Scrap from a cutting table falls into low bins on rollers, and one person draws each bin out by hand. This is the piece that the hand takes hold of.

- It spans two upright steel plates, 6 mm thick, whose inner faces are 380 mm apart.
- Its middle line lies 17 mm behind the plates' front edges and 45 mm in front of a cover sheet. A gloved hand needs 30 mm between grip and sheet.
- Pull: up to 250 N at mid-length.
- It also keeps the two plates at their distance.
- Workshop floor, dust, gloves, knocks from feet and trolleys.
- 750 a year.

A plain round bar does all of this: 20 mm S235, sawn to 380 mm, so that its ends butt on the plates and set their distance. It is welded there and powder-coated with the bin.

The diameter comes from the hand and the load. At 20 mm there are 45 - 10 = 35 mm for gloved fingers in front of the sheet, and 7 mm of plate remain ahead of the bar for the weld. A pull of 250 N at the middle gives 250 x 380 / 4 = 23,750 N mm. The bar's section modulus is 785 mm3, so the stress is 30 MPa even if the welds gave no fixity. 

Tube would be lighter, but saves little on so short a piece.

The part in OpenSCAD (millimetres):

```openscad
// Bin handle.

$fn = 96;

bin = [380, 960];
bin_handle_d = 20;

rotate([0, 90, 0])
    cylinder(d = bin_handle_d, h = bin[0], center = true);
```
